Behind the stiff shroud of a C20 plug, three crimped blades and the end of the cord must become one solid block before a soft grip is moulded over them; 200,000 a year. Measured from the shroud's mouth, its rear cavity of 23 x 14 mm opens backwards from 22 to 25.5 mm, the blades stand at (0, -4), (-6.5, 4) and (6.5, 4) mm with shoulders from 22 to 24 mm and bare metal to 31 mm, and the 10 mm PVC jacket starts at 41 mm. The outlet pushes the blades back with 60 N in all, the cord may be pulled with 133 N, the grip outside narrows to 23.5 x 17.5 mm at 38.5 mm, and the material must be V-0.

Backing the blades asks for a hard plastic, and holding the jacket asks for PVC. Semi-rigid PVC of 60 Shore D does both, insert moulded into the shroud's cavity and round shoulders, crimps, cores and jacket.

Each shoulder has about 9 mm² facing backwards, so 60 N over three blades presses on the plastic with about 2 MPa.

The block is 23.2 x 13.8 mm behind the shroud and flows down to 17 x 13 mm, which leaves room for the soft grip's waist. It ends at 45.5 mm and so grips 4.5 mm of jacket. Alone, that would carry 133 N at about 1 MPa; the grip outside bonds to the rest of the jacket and shares the load.

Three pockets of 4 x 6 mm, each in the wide face opposite a crimp, go down to 3.5 mm from the middle. They take out plastic where the section is solid, and the grip's PVC fills them and is keyed there. The sides lean 2 degrees from the parting.

CAD program (FreeCAD, mm):

```python
"""C20 inner moulding. A hard first shot that locks blades, crimps and jacket together."""

import FreeCAD as App
import Part
from FreeCAD import Vector
from math import asinh, cos, pi, radians, sin, sinh, tan

DRAFT = 0.6  # hard mouldings
LEAN = 2  # the PVC mouldings' sides, from the parting
CORD_D = 10
CORE_D = 3.4
LAY_R = 2.05
CORE_LEAD, CROTCH_L, CROTCH_R = 0.5, 5.5, 1.2
C20_BOW = (2.5, -3)
JACKET_L = 27  # bonded into this block and the grip outside
LAY = {"earth": 90, "line": 210, "neutral": 330}  # degrees round the cord, from +X towards -Y
STRIP_T, FLOOR_W, FLOOR_Y, CHANNEL_R, NECK_H = 0.6, 0.6, -3, 1.2, 0.2
CRIMP_Z, CORE_Y = (19.4, 23), -2
BARE_Z = (18.6, 23.6)  # a core is bared 5: a brush before the barrel and a window behind it
CRIMP_FLOOR, CRADLE_R, CRIMP_SEAM, CRIMP_DIVE = 1.4, 1, 0.04, 0.4  # the shut crimp, along the strip's middle
CHANNEL_X = FLOOR_W / 2 + CHANNEL_R  # inside of the side walls
WALL_Y = FLOOR_Y + CHANNEL_R  # where the side walls begin
CURL_R = (CRIMP_FLOOR + 2 * CRADLE_R - STRIP_T - CRIMP_SEAM) / 4
BLADE_T = 2
C20_PITCH, C20_OFFSET = 13, 8
BLADES = {
    "earth": App.Placement(Vector(0, -C20_OFFSET / 2, 0), App.Rotation()),
    "line": App.Placement(Vector(-C20_PITCH / 2, C20_OFFSET / 2, 0), App.Rotation(Vector(0, 0, 1), 180)),
    "neutral": App.Placement(Vector(C20_PITCH / 2, C20_OFFSET / 2, 0), App.Rotation(Vector(0, 0, 1), 180)),
}
SHOULDER_W, SHOULDER_END, BLADE_R = 7.8, 24, 0.5
RAMP_L, BLADE_CRIMP_Z = 2, 26.8  # the coined tail thins over the ramp
BARREL = Vector(0, STRIP_T - FLOOR_Y - BLADE_T / 2, BLADE_CRIMP_Z - CRIMP_Z[0])  # its floor is flush with one face of the blade
SHROUD_WALL = 1.8
FLOOR_Z = 22  # back of the floor that carries the blades
SPIGOT_W, SPIGOT_H, SPIGOT_R, SPIGOT_END = 26.6, 17.6, 3.8, 25.5
INNER = [(25, 23.2, 13.8), (30, 23.2, 13.8), (41, 17, 13), (46, 17, 13)]
INNER_R, INNER_END = 2.5, 45.5
KEY_W, KEY_L, KEY_Z, KEY_FLOOR = 4, 6, 30, 3.5  # pockets opposite each crimp
C20_END = 68
C20_JACKET = C20_END - JACKET_L


def rounded(corners, z):
    """A closed wire at z round corners of (x, y, radius)."""
    points = [Vector(x, y, z) for x, y, _ in corners]
    bends = []
    for k, (_, _, r) in enumerate(corners):
        p = points[k]
        if r == 0:
            bends.append([p])
            continue
        before = (points[k - 1] - p).normalize()
        after = (points[(k + 1) % len(points)] - p).normalize()
        half = before.getAngle(after) / 2
        reach = r / tan(half)
        middle = p + (before + after).normalize() * (r / sin(half) - r)
        bends.append([p + before * reach, middle, p + after * reach])
    edges = []
    for bend, following in zip(bends, bends[1:] + bends[:1]):
        if len(bend) == 3:
            edges.append(Part.Arc(*bend).toShape())
        edges.append(Part.LineSegment(bend[-1], following[0]).toShape())
    return Part.Wire(edges)


def drafted(place, w, h, r, length, draft):
    """A rounded rectangle drawn out from the place, with sides that lean in by the draft."""
    lean = length * tan(radians(draft))
    sections = []
    for inset, z in ((0, 0), (lean, length)):
        x, y = w / 2 - inset, h / 2 - inset
        sections.append(rounded([(sx * x, sy * y, r - inset) for sx, sy in ((1, -1), (1, 1), (-1, 1), (-1, -1))], z))
    solid = Part.makeLoft(sections, True, True)
    solid.Placement = place
    return solid


def grip_size(rows, z):
    """Half the width and height of a grip at z."""
    a, b = next((a, b) for a, b in zip(rows, rows[1:]) if z <= b[0])
    blend = (1 - cos(pi * (z - a[0]) / (b[0] - a[0]))) / 2
    return [(a[k] + (b[k] - a[k]) * blend) / 2 for k in (1, 2)]


def grip(rows, r, z0, z1):
    """A grip from z0 to z1 that flows from row to row; its sides and far end lean in from the parting."""
    lean = tan(radians(LEAN))
    sections = []
    for z in range(rows[0][0], rows[-1][0] + 1):
        x, y = grip_size(rows, z)
        top = x - y * lean
        sections.append(
            rounded([(x, 0, 0), (top, y, r), (-top, y, r), (-x, 0, 0), (-top, -y, r), (top, -y, r)], z)
        )
    y = rows[0][1]
    outline = [(-y, z0), (y, z0), (y, z1 - y * lean), (0, z1), (-y, z1 - y * lean), (-y, z0)]
    ends = Part.Face(Part.makePolygon([Vector(-y, *p) for p in outline])).extrude(Vector(2 * y, 0, 0))
    return Part.makeLoft(sections, True, False, False, 8).common(ends)


def core_stops(pole):
    """Where a core passes on its way from its terminal to its place in the jacket's mouth."""
    terminal = BLADES[pole].multVec(BARREL + Vector(0, CORE_Y, BARE_Z[1]))
    x, y, start = terminal.x, terminal.y, terminal.z
    straight = start + CORE_LEAD
    angle = radians(-LAY[pole])
    stops = [(x, y, straight), (LAY_R * cos(angle), LAY_R * sin(angle), C20_JACKET)]
    if pole == "earth":
        stops = [stops[0], (*C20_BOW, (straight + C20_JACKET) / 2), stops[1]]
    return stops


def core_at(pole, z):
    """The middle of a core at z, on the Bezier between two stops."""
    stops = core_stops(pole)
    a, b = next((a, b) for a, b in zip(stops, stops[1:]) if z <= b[2])
    t = 0.5 + sinh(asinh(4 * (z - a[2]) / (b[2] - a[2]) - 2) / 3)
    blend = t * t * (3 - 2 * t)
    return Vector(a[0] + (b[0] - a[0]) * blend, a[1] + (b[1] - a[1]) * blend, z)


def core(pole):
    """A round section along a core's way."""
    stops = core_stops(pole)
    x, y, straight = stops[0]
    start = Vector(x, y, straight - CORE_LEAD)
    way = [Part.LineSegment(start, Vector(*stops[0])).toShape()]
    for a, b in zip(stops, stops[1:]):
        mid = (a[2] + b[2]) / 2
        curve = Part.BezierCurve()
        curve.setPoles([Vector(*p) for p in (a, (*a[:2], mid), (*b[:2], mid), b)])
        way.append(curve.toShape())
    section = Part.Wire([Part.Circle(start, Vector(0, 0, 1), CORE_D / 2).toShape()])
    return Part.Wire(way).makePipeShell([section], True, False)


def fanned():
    """The cores behind their terminals, with the narrow room between them at the jacket's mouth left unfilled"""
    sections = []
    for z in (C20_JACKET - CROTCH_L, C20_JACKET - CROTCH_L / 2, C20_JACKET):
        middles = Part.makePolygon([core_at(pole, z) for pole in ("neutral", "line", "earth", "neutral")])
        sections.append(middles.makeOffset2D(CROTCH_R).Wires[0])
    cores = Part.makeLoft(sections, True, True)
    for pole in LAY:
        cores = cores.fuse(core(pole))
    return cores


def quarter(x, y, r):
    """The middle of the quarter turn below and to the right of its centre."""
    return (x + r * cos(pi / 4), y - r * sin(pi / 4))


def mirrored(z0, z1, start, *steps):
    """Half a profile, of lines (end) and arcs (middle, end), mirrored in the Y axis and drawn from z0 to z1."""
    here = Vector(*start, z0)
    edges = []
    for step in steps:
        points = [here] + [Vector(*p, z0) for p in step]
        curve = Part.Arc(*points) if len(points) == 3 else Part.LineSegment(*points)
        edges.append(curve.toShape())
        here = points[-1]
    edges += [edge.mirror(Vector(0, 0, 0), Vector(1, 0, 0)) for edge in reversed(edges)]
    return Part.Face(Part.Wire(edges)).extrude(Vector(0, 0, z1 - z0))


def shut_crimp(grow, z0, z1):
    """The B of the shut crimp from z0 to z1, filled, and grown by so much from the strip's middle."""
    y = FLOOR_Y - STRIP_T / 2
    side = CRIMP_FLOOR / 2 + CRADLE_R
    curl_y = y + CRADLE_R
    dive_x = side - 2 * CURL_R - grow
    return mirrored(
        z0,
        z1,
        (0, y - grow),
        [(CRIMP_FLOOR / 2, y - grow)],
        [quarter(CRIMP_FLOOR / 2, curl_y, CRADLE_R + grow), (side + grow, curl_y)],
        [(side - CURL_R, curl_y + CURL_R + grow), (dive_x, curl_y)],
        [(dive_x, curl_y - CRIMP_DIVE)],
        [(0, curl_y - CRIMP_DIVE)],
    )


def crimp_tail(start):
    """A ramp and a low neck from z = start, and behind them the shut barrel with the bared strands"""
    floor = FLOOR_Y - STRIP_T
    outside = CHANNEL_X + STRIP_T
    outer_bend = quarter(FLOOR_W / 2, WALL_Y, CHANNEL_R + STRIP_T)
    ramp = mirrored(
        start,
        start + RAMP_L,
        (0, floor),
        [(FLOOR_W / 2, floor)],
        [outer_bend, (outside, WALL_Y)],
        [(0, WALL_Y)],
    )
    corners = [(WALL_Y, start), (WALL_Y, start + RAMP_L), (FLOOR_Y, start + RAMP_L), (WALL_Y, start)]
    above = Part.Face(Part.makePolygon([Vector(-2 * CHANNEL_X, *p) for p in corners]))
    above = above.extrude(Vector(4 * CHANNEL_X, 0, 0))
    neck = mirrored(
        start,
        CRIMP_Z[0],
        (0, floor),
        [(FLOOR_W / 2, floor)],
        [outer_bend, (outside, WALL_Y)],
        [(outside, WALL_Y + NECK_H)],
        [(CHANNEL_X, WALL_Y + NECK_H)],
        [(CHANNEL_X, WALL_Y)],
        [quarter(FLOOR_W / 2, WALL_Y, CHANNEL_R), (FLOOR_W / 2, FLOOR_Y)],
        [(0, FLOOR_Y)],
    )
    barrel = shut_crimp(STRIP_T / 2, *CRIMP_Z)
    strands = shut_crimp(-STRIP_T / 2, *BARE_Z)  # squeezes the core's 2.08 mm2 by a sixth
    return ramp.cut(above).fuse(neck).fuse(barrel).fuse(strands)


def make_blade():
    """A blade from its shoulder on, with a tail that is coined thin and crimped to the strands."""
    shoulder = Part.makeBox(
        SHOULDER_W, BLADE_T, SHOULDER_END - FLOOR_Z, Vector(-SHOULDER_W / 2, -BLADE_T / 2, FLOOR_Z)
    )
    corners = [
        edge
        for edge in shoulder.Edges
        if edge.BoundBox.ZMin > SHOULDER_END - 0.01 and edge.BoundBox.YLength > BLADE_T / 2
    ]
    shoulder = shoulder.makeFillet(BLADE_R, corners)
    return shoulder.fuse(crimp_tail(SHOULDER_END - BARREL.z).translated(BARREL)).removeSplitter()


def spigot_room():
    return drafted(
        App.Placement(Vector(0, 0, SPIGOT_END), App.Rotation(Vector(1, 0, 0), 180)),
        SPIGOT_W - 2 * SHROUD_WALL,
        SPIGOT_H - 2 * SHROUD_WALL,
        SPIGOT_R - SHROUD_WALL,
        SPIGOT_END - FLOOR_Z,
        DRAFT,
    )


def c20_wiring():
    """The blades with their cores, and the jacket's end."""
    jacket = Part.makeCylinder(CORD_D / 2, JACKET_L, Vector(0, 0, C20_JACKET))
    wiring = fanned().fuse(jacket)
    blade = make_blade()
    for place in BLADES.values():
        placed = blade.copy()
        placed.Placement = place
        wiring = wiring.fuse(placed)
    return wiring


def inner_outside():
    inner = grip(INNER, INNER_R, SPIGOT_END, INNER_END)
    for place in BLADES.values():  # pockets even out the wall and key the body
        x, y = place.Base.x, place.Base.y
        way = -1 if y > 0 else 1
        pocket = App.Placement(Vector(x, way * KEY_FLOOR, KEY_Z), App.Rotation(Vector(1, 0, 0), -90 * way))
        inner = inner.cut(drafted(pocket, KEY_W, KEY_L, 1, SPIGOT_H / 2, -LEAN))
    return inner.fuse(spigot_room())


result = inner_outside().cut(c20_wiring()).removeSplitter()
Part.show(result)
```
